Four flat arms, 5 mm thick, meet in the middle of a quadcopter frame, clamped between two plates. I need the piece at the centre that they push against, so that each arm ends up square before the screws are tightened.

Measure from the frame centre, x across. The arms come in at 34.7 degrees to x, one from each quarter, and their ends will be cut to your edges. Each arm also forks round an M3 screw at (±15.25, ±15.25), so stay 1.6 mm off those axes.

Your own M3 screws are at (±12.7, 0). Small flight boards need M3 holes at (±10, ±10). Both plates have a 12 x 19.4 mm opening in the middle that must stay open, and they are 36 mm wide across x at the waist. Yearly need: 800.

To square an arm, the key must offer it two faces at right angles. A 26.6 mm square does that for all four quarters, and its sides stay 1.95 mm from the axes of the fork screws.

It is routed from 5 mm phenolic laminate, the thickness of the arms. A thinner key would be loose between the plates; a thicker one would hold them off the arms.

An 8 mm wide tongue on each side reaches x = ±17.7, just inside the plates' waist. It separates the front arm from the rear one and gives the screw at x = 12.7 material all round: 2.4 mm at the sides and 3.4 mm at the end. The square's corners have a 3.3 mm radius centred on the board holes, so the wall there is an even 1.7 mm. All holes are 3.2 mm, and the middle is cut out to the plates' opening.

CAD program (FreeCAD, mm):

```python
"""Centre key."""

import FreeCAD as App
import Part
from FreeCAD import Vector

ARM_T = 5
M3_HOLE = 3.2  # ISO 273, fine
CORNER_R = 1.2
KEY_SCREW_X = 12.7
MINI_STACK = 20  # flight stack pattern, 20 x 20 M3
WAIST = 17.7
KEY_TONGUE = 4
KEY_HALF = 13.3
KEY_CORNER_R = 3.3
BELLY_WINDOW = (12, 19.4)


def pair(x, y):
    return [(-x, y), (x, y)]


def square(side, y=0):
    return pair(side / 2, y - side / 2) + pair(side / 2, y + side / 2)


def plate(half_x, half_y):
    """A plate of the key's thickness, centred on the origin in x and y."""
    return Part.makeBox(2 * half_x, 2 * half_y, ARM_T, Vector(-half_x, -half_y, 0))


def round_corners(shape, x, y, radius):
    """Round the four upright edges at (+-x, +-y)."""
    edges = [
        e for e in shape.Edges
        if abs(abs(e.CenterOfMass.x) - x) < 0.01 and abs(abs(e.CenterOfMass.y) - y) < 0.01
    ]
    return shape.makeFillet(radius, edges)


KEY_SCREWS = pair(KEY_SCREW_X, 0)

key = plate(KEY_HALF, KEY_HALF).fuse(plate(WAIST, KEY_TONGUE)).removeSplitter()
key = round_corners(key, KEY_HALF, KEY_HALF, KEY_CORNER_R)
key = round_corners(key, KEY_HALF, KEY_TONGUE, CORNER_R)
key = round_corners(key, WAIST, KEY_TONGUE, 0.5)

window_x, window_y = BELLY_WINDOW[0] / 2, BELLY_WINDOW[1] / 2
key = key.cut(round_corners(plate(window_x, window_y), window_x, window_y, CORNER_R))

for x, y in KEY_SCREWS + square(MINI_STACK):
    key = key.cut(Part.makeCylinder(M3_HOLE / 2, ARM_T + 2, Vector(x, y, -1)))

result = key
Part.show(result)
```
